A rotary table is turned by this gear, which also joins its bearing to its output flange and leaves a 40 mm hole free. With z = 0 at the lower face of the bearing's inner ring (90 mm bore, 13 wide, 1 mm edge chamfers), a 27-tooth pinion of module 1.25 runs at 67.5 mm centres from z -20 to -4 and drives it 3:1; a 50 mm shaft seal sits at z -29 to -21; and the flange rests on the ring at z 13 with a 50.01 mm pilot down to z 7, ten M4 screws on a 75 mm circle reaching z 6, and two 5 mm dowels on a 62 mm circle at ±90°. Peak torque is 120 N m both ways, grease must not escape past the flange, the room round the teeth is 107 mm across above z -20, and 400 are needed a year.

Three to one against 27 teeth gives 81 teeth, and 120 N m puts 2.4 kN on them. The gear is turned and hobbed in 16MnCr5, then case-hardened on the teeth and the seal's track. The face is 15 mm wide, and each tooth is 0.008 mm thin for backlash. With the pinion's teeth as thin, the mesh has 0.016 mm of play, and a gear this size warps by more than that in the quench. The hardened flanks must therefore be ground to DIN 3962 grade 5, true to the finished journal. The teeth as drawn are the finished form, so the hob has to leave about 0.1 mm on each flank, and as this shop has no gear grinder, the grinding must go to one that has.

The bearing's journal is the gear's own 90 mm boss, so no second fit can put the teeth off centre. The boss is 12.7 mm long, 0.3 less than the ring. The flange therefore lands on the ring, and the screws clamp it against a 97 mm collar. The boss stays soft, because the M4 threads are in it.

A 50 mm socket in the top takes the flange's pilot. A groove outside the screws holds an O-ring of 82 mm bore, which shuts the 0.3 mm gap. Below, a 50 mm hub with a 1 mm lead-in runs in the seal.

CAD program (CadQuery, mm):

```python
"""Table gear. Its origin is on the lower face of the teeth, 19.5 below the lower face of the bearing's inner ring."""

import math
import cadquery as cq

PITCH = {2: 0.4, 2.5: 0.45, 3: 0.5, 4: 0.7, 5: 0.8}  # ISO 261 coarse threads
DRILL_POINT = 140
EDGE = 0.5
LEAD_IN = 1
MOUTH = 0.2  # chamfer at threads and pin holes
PRESSURE_ANGLE = 20
MAIN_BORE = 90
MAIN_W = 13
CLAMP_GAP = 0.3  # between flange and gear, so that their screws clamp the inner ring
HUB_O_RING, HUB_O_RING_GROOVE_W, HUB_O_RING_ROOM = (82, 2), 2.6, 1.6  # bore and cord; it shuts that gap, squeezed 20% between gear and flange
LOW_SEAL_BORE = 50
BORE = 40
FLANGE_HOLES = 10
FLANGE_PCD = 75
FLANGE_SCREW = 4
FLANGE_PILOT_D, FLANGE_PILOT_L = 50, 6  # lightly pressed into the gear, H5/m5, so that the flange runs true with the bearing whatever the dowels push
DOWEL_D, DOWEL_L, DOWEL_PCD = 5, 12, 62
MODULE = 1.25
GEAR_TEETH = 81
BACKLASH = 0.008
GEAR_W, COLLAR_D, COLLAR_H, SHOULDER_ROOT, GEAR_HUB_L, GEAR_THREAD = 15, 97, 4.5, 0.6, 10.5, 8
JOURNAL_L = MAIN_W - CLAMP_GAP  # the gear's own boss is the main bearing's journal, so that no fit lies between teeth and bearing


def around(pcd, angles):
    return [(pcd / 2 * math.cos(math.radians(a)), pcd / 2 * math.sin(math.radians(a))) for a in angles]


def evenly(count, start=0):
    return [start + 360 * k / count for k in range(count)]


def tip_d(module, teeth):
    return module * (teeth + 2)


def point_length(d):
    return d / 2 / math.tan(math.radians(DRILL_POINT / 2))


def drill_depth(d, thread):
    """Full-diameter depth of the core hole under a blind thread."""
    return thread + 1.6 * PITCH[d]


CAPPED_HOLES = around(FLANGE_PCD, evenly(FLANGE_HOLES))
DOWEL_HOLES = around(DOWEL_PCD, evenly(2, 90))
DOWEL_DEPTH = DOWEL_L / 2 + 1
GEAR_TOP = GEAR_W + COLLAR_H + JOURNAL_L
GEAR_SOCKET, HUB_O_RING_DEPTH = GEAR_TOP - FLANGE_PILOT_L, HUB_O_RING_ROOM - CLAMP_GAP
GEAR_OUTSIDE = [(LOW_SEAL_BORE, -GEAR_HUB_L, LEAD_IN), (LOW_SEAL_BORE, 0, SHOULDER_ROOT), (tip_d(MODULE, GEAR_TEETH), 0, EDGE), (tip_d(MODULE, GEAR_TEETH), GEAR_W, EDGE),
                (COLLAR_D, GEAR_W), (COLLAR_D, GEAR_W + COLLAR_H), (MAIN_BORE, GEAR_W + COLLAR_H, SHOULDER_ROOT), (MAIN_BORE, GEAR_TOP, EDGE)]
GEAR_INSIDE = [(BORE, -GEAR_HUB_L, LEAD_IN), (BORE, GEAR_SOCKET, EDGE), (FLANGE_PILOT_D, GEAR_SOCKET, EDGE), (FLANGE_PILOT_D, GEAR_TOP, EDGE)]


def chamfered(corners):
    """The (radius, z) points of a closed contour, with its chamfers cut."""
    points = []
    for k, (d, z, *size) in enumerate(corners):
        if not size:
            points.append((d / 2, z))
            continue
        for other in (corners[k - 1], corners[(k + 1) % len(corners)]):
            dr, dz = (other[0] - d) / 2, other[1] - z
            share = size[0] / math.hypot(dr, dz)
            points.append((d / 2 + share * dr, z + share * dz))
    return points


def turned(outside, inside):
    """A turned piece, revolved from its half section."""
    return cq.Workplane("XZ").polyline(chamfered([*outside, *inside[::-1]])).close().revolve(360, (0, 0, 0), (0, 1, 0))


def hole_cutter(*steps):
    """A blind hole down from z = 0: a chamfered mouth, (diameter, depth) steps and the drill's point."""
    contour, top = [(steps[0][0] + 2 * MOUTH, 0)], MOUTH
    for d, depth in steps:
        contour += [(d, -top), (d, -depth)]
        top = depth
    return turned(contour, [(0, 0), (0, -top - point_length(steps[-1][0]))])


def tapped(d, thread):
    return hole_cutter((d, thread), (d - PITCH[d], drill_depth(d, thread)))


def half_tooth(module, teeth, backlash, r):
    """Half the angle that an involute tooth fills at radius r, in radians."""
    alpha = math.radians(PRESSURE_ANGLE)
    at_r = math.acos(min(1, module * teeth / 2 * math.cos(alpha) / r))
    return (math.pi * module / 2 - backlash) / (module * teeth) + math.tan(alpha) - alpha - math.tan(at_r) + at_r


def tooth_gaps(module, teeth, backlash, width):
    """The gaps of a spur gear that has a tooth on +x."""
    pitch_r = module * teeth / 2
    start = max(pitch_r - module, pitch_r * math.cos(math.radians(PRESSURE_ANGLE)))
    radii = [start + (pitch_r + 1.2 * module - start) * (k / 6) ** 2 for k in range(7)]
    flank = [(r, math.pi / teeth - half_tooth(module, teeth, backlash, r)) for r in radii]
    left, right = ([(r * math.cos(a), side * r * math.sin(a)) for r, a in flank] for side in (1, -1))
    gap = (
        cq.Workplane("XY")
        .moveTo(*left[0])
        .spline(left[1:], includeCurrent=True)
        .lineTo(*right[-1])
        .spline(right[-2::-1], includeCurrent=True)
        .threePointArc((pitch_r - 1.25 * module, 0), left[0])
        .close()
        .extrude(width)
        .val()
    )
    return cq.Workplane("XY").polarArray(0, 180 / teeth, 360, teeth).eachpoint(lambda loc: gap.moved(loc))


def drilled(points, cutter):
    """The cutter at each of the points on the gear's top."""
    tool = cutter.val()
    return cq.Workplane("XY", origin=(0, 0, GEAR_TOP)).pushPoints(points).eachpoint(lambda loc: tool.moved(loc))


o_ring_groove = (
    cq.Workplane("XY", origin=(0, 0, GEAR_TOP - HUB_O_RING_DEPTH))
    .circle(HUB_O_RING[0] / 2 + HUB_O_RING_GROOVE_W)
    .circle(HUB_O_RING[0] / 2)
    .extrude(HUB_O_RING_DEPTH)
)

gear = (
    turned(GEAR_OUTSIDE, GEAR_INSIDE)
    .cut(tooth_gaps(MODULE, GEAR_TEETH, BACKLASH, GEAR_W))
    .cut(o_ring_groove)
    .cut(drilled(CAPPED_HOLES, tapped(FLANGE_SCREW, GEAR_THREAD)))
    .cut(drilled(DOWEL_HOLES, hole_cutter((DOWEL_D, DOWEL_DEPTH))))
)

result = gear
```
